Light conveyor stands have legs of 40 x 40 mm tube. Each leg end needs a foot that joins it to a thin-walled frame rail below or to a conveyor's flange above.
- Mating threads: two M6 in the rail or flange, 80 mm apart, with the leg midway between them.
- The screws have round heads of 10.5 mm and are driven from the leg's side.
- Load: 650 N down the leg, and a shove that puts 60 N m into the joint in the plane of the two screws.
- The same foot serves top and bottom. 720 a year.

A flat plate welded across the tube's end does the job: 104 x 44 x 6 in S235, laser cut with its two holes. The 44 leaves 2 mm on each side of the leg for a weld.

The shove sets the thickness. 60 N m over 80 mm pulls one screw with 750 N, and that screw sits 20 mm from the leg's face. The plate sees 15 N m on a section of 44 x 6² / 6 = 264 mm³, or 57 MPa. At 3 mm it would be 227 MPa, right at yield.

The holes are 6.6 mm, 80 apart, with 12 mm of plate beyond each centre. A screw head ends nearly 15 mm short of the leg, so the weld and the key both have room. The corners are rounded by 3.

The model, in build123d:

```python
"""Stand shoe."""

from build123d import *

def both(half, middle=0):
    return (middle - half, middle + half)


X, Y, Z = Vector(1, 0, 0), Vector(0, 1, 0), Vector(0, 0, 1)
CLEAR = {4: 4.5, 5: 5.5, 6: 6.6, 8: 9, 10: 11}  # clearance hole for each screw; all are set with medium thread lock
RUNG = 40
SHOE_PITCH = 80
SHOE_T = 6


def at(point, way=Z, side=None):
    """The place at point whose z runs along way and whose x runs along side."""
    way = Vector(way)
    return Plane(Vector(point), x_dir=side or (Y if abs(way.X) > 0.9 else X), z_dir=way).location


def each(points, way=Z, side=None):
    return [at(point, way, side) for point in points]


def grid(xs, ys, zs):
    listed = lambda v: v if isinstance(v, (list, tuple, range)) else [v]
    return [(x, y, z) for x in listed(xs) for y in listed(ys) for z in listed(zs)]


CUT = Mode.SUBTRACT
BASE = (Align.CENTER, Align.CENTER, Align.MIN)


def across(way, level=0):
    """The sketch plane across an axis: y and z across X, x and z across Y, x and y across Z."""
    return Plane.YZ.offset(level) if way == X else Plane.XZ.offset(-level) if way == Y else Plane.XY.offset(level)


def pegs(d, points, way, length, mode=Mode.ADD):
    with Locations(*each(points, way)):
        Cylinder(d / 2, length, align=BASE, mode=mode)


def holes(d, points, way, depth):
    pegs(d, points, way, depth, CUT)


def outline(corners, way, levels, r=0, mode=Mode.ADD):
    """A polygon across an axis, with corners rounded to r, extruded between two levels."""
    with BuildSketch(across(way, min(levels)), mode=Mode.PRIVATE) as section:
        with BuildLine():
            Polyline(*corners, close=True)
        make_face()
        if r:
            fillet(section.vertices(), r)
    extrude(section.sketch, amount=max(levels) - min(levels), dir=way, mode=mode)


def slab(us, vs, way, levels, r=0, mode=Mode.ADD):
    outline([(us[0], vs[0]), (us[1], vs[0]), (us[1], vs[1]), (us[0], vs[1])], way, levels, r, mode)


with BuildPart() as shoe:
    slab(both(SHOE_PITCH / 2 + 12), both(RUNG / 2 + 2), Z, (0, SHOE_T), 3)
    holes(CLEAR[6], grid(both(SHOE_PITCH / 2), 0, 0), Z, SHOE_T)

result = shoe.part
```
